We need a soft front for the hard plastic bumper of a 110 kg restaurant robot, 2,000 a year.

Datum: the floor, and the midpoint between the drive wheels. The bumper's face is 283 mm ahead at its top, bowed to a 1,300 mm radius, with 100 mm corners; it leans back 3 mm over 62 mm of height toward the floor. Its lower edge is rounded from 36 to 42 mm up. Its rim is flat, 93 mm up, as far back as 165 mm ahead of the datum. Above it the fixed shell begins at 99 mm, with its face 277 mm ahead. The bumper moves back 5 mm when touched, and no finger-wide gap may show above it.

Nothing may reach more than 300 mm ahead. At 0.16 m/s the robot carries 1.4 J; from the first touch its brakes hold it back with about 140 N. Shoes, mops and cleaning agents touch it daily.

Feet and mops call for a closed surface and the blow for a soft core; moulded integral-skin foam gives both in one shot. It is glued to the bumper.

It is 8 mm thick in front, which brings the face to 291 mm. About 5 mm of that can be crushed; with 5 mm of bumper travel that gives the brakes 10 mm, over which their 140 N take up the 1.4 J. Round the corners it thins to about 3.5 mm at its ends, because blows come mainly from ahead and the width counts in aisles.

The lower edge starts at 42 mm, where the bumper's rounding ends, so the glue has a plain face. At the top a 5 mm lip lies on the bumper's rim and reaches back to 275 mm, 2 mm under the shell's edge. It closes the view into the gap, and with 1 mm of air below the shell it slides under when the bumper moves. The upper and lower outer edges are rounded to 1.5 mm. The upright outer edges at the two ends are still square as drawn, on a step of about 3.5 mm where a mop can catch and start to peel the foam off; they must be rounded to 1.5 mm too before the mould is made.

The part in CadQuery (millimetres):

```python
"""Bumper facing."""

from math import sqrt
import cadquery as cq

SIDES = (-1, 1)
BASE = dict(half=244, widest=-65, length=280, bows=(1300, 1300, 900), corners=(100, 125))
SKIRT = ((36, 3), (98, 0))
BUMPER_LEAD, BUMPER_RIM = 3, 93  # the hard bumper stands 6 ahead of the shell, 1 more than it travels
FACING_T, FACING_END_T, FACING_END_Y, FACING_Z, FACING_LIP = 8, 3.2, -165, 42, 5  # its soft facing: thickness in front and at the flanks, ends, lower edge, inset of the lip under the shell
SHELL = ((99, 3), (215, 10))


def outline(inset, z, shape=BASE):
    """Four bowed sides and four round corners, all tangent."""
    side_r = shape["bows"][1]
    side = cq.Vector(shape["half"] - side_r, shape["widest"])
    runs = []
    for way, bow, r in zip(SIDES, shape["bows"][::2], shape["corners"]):
        end = cq.Vector(0, way * (shape["length"] - bow))
        span, u = (end - side).Length, (end - side).normalized()
        a = ((side_r - r) ** 2 - (bow - r) ** 2 + span ** 2) / (2 * span)
        centre = side + u * a + cq.Vector(-u.y, u.x) * (way * sqrt((side_r - r) ** 2 - a * a))
        to_end, to_side = (centre - end).normalized(), (centre - side).normalized()
        runs.append([cq.Vector(0, way * (shape["length"] - inset)), *(centre + d.normalized() * (r - inset) for d in (to_end, to_end + to_side, to_side))])
    right = [*runs[0][1:], cq.Vector(shape["half"] - inset, shape["widest"]), *runs[1][:0:-1]]
    ring = [*right, runs[1][0], *(cq.Vector(-p.x, p.y) for p in right[::-1]), runs[0][0], right[0]]
    wire = cq.Workplane("XY").workplane(offset=z).moveTo(ring[0].x, ring[0].y)
    for k in range(1, 16, 2):
        wire = wire.threePointArc(ring[k], ring[k + 1])
    return wire.close()


def inset_at(rows, z):
    (z0, a), (z1, b) = rows[:2]
    return a + (b - a) * (z - z0) / (z1 - z0)


def hull(rows):
    """A body through rows of (height, inset)."""
    return cq.Workplane(obj=cq.Solid.makeLoft([outline(inset, z).val() for z, inset in rows], True))


def prism(inset, z0, z1):
    return outline(inset, z0).extrude(z1 - z0)


def facing_skin():
    rows = [(z, inset_at(SKIRT, z) - FACING_END_T) for z in (FACING_Z, SKIRT[1][0])]
    front = (
        cq.Workplane("XY")
        .box(600, 300 + FACING_END_Y, SHELL[0][0], centered=(True, False, False))
        .translate((0, -300, 0))
    )
    return (
        hull(rows)
        .edges("<Z").fillet(1.5)
        .edges(">Z").fillet(1.5)
        .translate((0, FACING_END_T - FACING_T - BUMPER_LEAD, 0))
        .intersect(front)
    )


def make_bumper_facing():
    """Integral-skin foam, glued on the bumper; its lip lies on the bumper's rim and slides under the shell."""
    bumper = hull([(z, inset_at(SKIRT, z)) for z in (SKIRT[0][0], BUMPER_RIM)]).translate((0, -BUMPER_LEAD, 0))
    return (
        facing_skin()
        .cut(bumper)
        .cut(prism(FACING_LIP, BUMPER_RIM - 1, SHELL[0][0]))
    )


result = make_bumper_facing()
```
